Eight ready-made leads end in six bulkhead sockets beside a motor on a steel plate, and we need something to hold these sockets upright, facing outward. The plate has three M6 threads on one line, at x = -80, 8 and 80 mm; the middle one is also the earth point. The plate's edge lies 50 mm outside that line. Free room is 280 mm wide and 100 mm high.

Sockets, as thread and lead diameter: M20 with 7.5, M25 with 10, M32 with 12, M18 with a bundle of three, 9, M12 with 5, M16 with 6 mm. Lock nuts measure 24, 30, 36, 22, 18 and 20 mm across flats. Each socket has a flat, 1 mm deep, that must stop it turning. The leads can't be taken off their sockets. Loads are plugging forces and cable pull. Dry hall, 200 a year.

Folded sheet suits this: one laser cut, one bend, no tooling. I use 3 mm DC01, which is stiff enough for a hand pushing a plug and thin enough for the lock nuts.

The foot is 40 mm deep and the upright 240 mm wide and 74 mm high. Its outer face stands 25 mm outside the screw line, so the plugs face out over the plate's edge. Socket centres are 50 mm up, spaced so that even the corners of neighbouring lock nuts stay more than 5 mm apart.

Each hole is 0.5 mm over its thread, with a flat at the bottom that clocks the socket. A slit runs from the hole to the top edge, 1 mm wider than the lead. The finished lead drops in sideways, and the slit is narrower than the thread, so the socket stays put.

The top and foot corners are rounded 6 mm. The part is tumbled and painted; the earth screw needs a toothed washer to cut through.

CAD program (CadQuery, mm):

```python
"""Connector bracket. Origin: under the outer face of the upright."""

import math
import cadquery as cq

CLEAR = {4: 4.5, 6: 6.6, 8: 9, 10: 11, 12: 13.5, 16: 17.5}
BRACKET_HOLES = [(-80, -25), (80, -25), (8, -25)]
BRACKET_W, BRACKET_H, BRACKET_FOOT, BRACKET_T, SOCKET_Z = 240, 74, 40, 3, 50
FEEDBACK_SOCKET, STEERING_SOCKET, TRACTION_SOCKET = (-101, 20, 7.5, 7), (-64, 25, 10, 6), (-19, 32, 12, 6)
SWITCH_SOCKET, BRAKE_SOCKET, ENCODER_SOCKET = (34, 18, 9, 5), (70, 12, 5, 2), (102, 16, 6, 8)
SOCKETS = [FEEDBACK_SOCKET, STEERING_SOCKET, TRACTION_SOCKET, SWITCH_SOCKET, BRAKE_SOCKET, ENCODER_SOCKET]
SOCKET_PLAY = 0.5
SOCKET_FLAT = 1
SOCKET_SLIT = 1

t = BRACKET_T
part = (
    cq.Workplane("YZ")
    .polyline([(-BRACKET_FOOT, 0), (0, 0), (0, BRACKET_H), (-t, BRACKET_H), (-t, t), (-BRACKET_FOOT, t)])
    .close()
    .extrude(BRACKET_W / 2, both=True)
)
for corner, radius in (((0, 0, 0), 2 * t), ((0, -t, t), t)):
    part = part.edges("|X").edges(cq.selectors.NearestToPointSelector(corner)).fillet(radius)
part = (
    part.edges("(|Y and >Z) or (|Z and <Y)")
    .fillet(6)
    .copyWorkplane(cq.Workplane("XY", origin=(0, 0, t)))
    .pushPoints(BRACKET_HOLES)
    .hole(CLEAR[6])
)

for x, d, cable, _ in SOCKETS:
    r = (d + SOCKET_PLAY) / 2
    slit = (cable + SOCKET_SLIT) / 2
    slit_z = math.sqrt(r**2 - slit**2)
    flat_z = SOCKET_FLAT - r
    flat = math.sqrt(r**2 - flat_z**2)
    socket = (
        cq.Workplane("XZ", origin=(x, 0, SOCKET_Z))
        .moveTo(-flat, flat_z)
        .lineTo(flat, flat_z)
        .threePointArc((r, 0), (slit, slit_z))
        .lineTo(slit, BRACKET_H - SOCKET_Z)
        .lineTo(-slit, BRACKET_H - SOCKET_Z)
        .lineTo(-slit, slit_z)
        .threePointArc((-r, 0), (-flat, flat_z))
        .close()
        .extrude(t)
    )
    part = part.cut(socket)

result = part
```
